Four of these in every dive housing carry a finger's push through the wall to a camera's keys, so 800,000 are needed a year. Measure outward, in mm, from the inner wall face.

- Two greased O-rings, 2.5 × 1.2, seal on it between 1.0 and 3.7.
- A washer with a 2.7 hole has its top at 4.5. It carries a spring, 5.4 outside and 4.3 inside, which pushes the plunger out with 5.9 N at a length of 5.0 and 10.7 N at 3.3.
- A DIN 6799 clip for a 1.9 groove, 0.5 thick, rests on the inner wall face and holds the plunger in.
- The key's face is at −2.0. Leave a gap of about 0.5 at rest, then press it by 0.8, also when the camera has moved 0.25 away. End the stroke before the spring is shorter than 3.3.
- A collar 9 high, with a bore of 9.6 to 9.8, surrounds the finger end.
- Salt water at 0.3 MPa.

Water pushes on the stem's area, so it stays at the rings' 2.5 mm: 0.3 × 4.9 = 1.5 N, well under the spring's 5.9.

The material is 316 stainless, for salt water and a smooth sealing surface. At 800,000 a year I cold head it from wire, turn only the clip groove and polish it. The tip has a small chamfer so that it passes the rings without cutting them.

The tip ends at −1.5, which leaves the 0.5 gap. Gap, key travel and camera play add up to 1.55, so I set the stroke at 1.7. A shoulder 3.6 across, at 6.2, ends it on the washer, and it fits inside the spring with room to spare. The spring is then 3.3 long.

The head is 9 across, clear of the collar's bore, and gently domed. Its top is at 10.8, so a finger still finds it 0.1 above the collar at full stroke.

The model, in CadQuery:

```python
"""Plunger."""

import math

import cadquery as cq

GLAND_TOP = 3.7
WASHER_T = 0.8
STEM_D, SHANK_D, TIP_L, STROKE = 2.5, 3.6, 1.5, 1.7  # the stroke covers the gap, the key's travel and the camera's play
HEAD_D, HEAD_Z, HEAD_RIM, HEAD_DOME = 9, 9.5, 0.4, 0.9
CLIP_GROOVE, CLIP_SLOT, CLIP_T = 1.9, 0.55, 0.5  # DIN 6799
SPRING_Z = GLAND_TOP + WASHER_T

shoulder = SPRING_Z + STROKE
top = HEAD_Z + HEAD_RIM + HEAD_DOME
dome_r = ((HEAD_D / 2) ** 2 + HEAD_DOME**2) / (2 * HEAD_DOME)
dome_mid = (HEAD_D / 4, top - dome_r + math.sqrt(dome_r**2 - (HEAD_D / 4) ** 2))

result = (
    cq.Workplane("XZ")
    .polyline([
        (0, top), (0, -TIP_L), (STEM_D / 2 - 0.2, -TIP_L), (STEM_D / 2, 0.3 - TIP_L), (STEM_D / 2, -CLIP_T),
        (CLIP_GROOVE / 2, -CLIP_T), (CLIP_GROOVE / 2, CLIP_SLOT - CLIP_T), (STEM_D / 2, CLIP_SLOT - CLIP_T),
        (STEM_D / 2, shoulder), (SHANK_D / 2, shoulder),
        (SHANK_D / 2, HEAD_Z), (HEAD_D / 2, HEAD_Z), (HEAD_D / 2, HEAD_Z + HEAD_RIM),
    ])
    .threePointArc(dome_mid, (0, top))
    .close()
    .revolve(360, (0, 0, 0), (0, 1, 0))
)
```
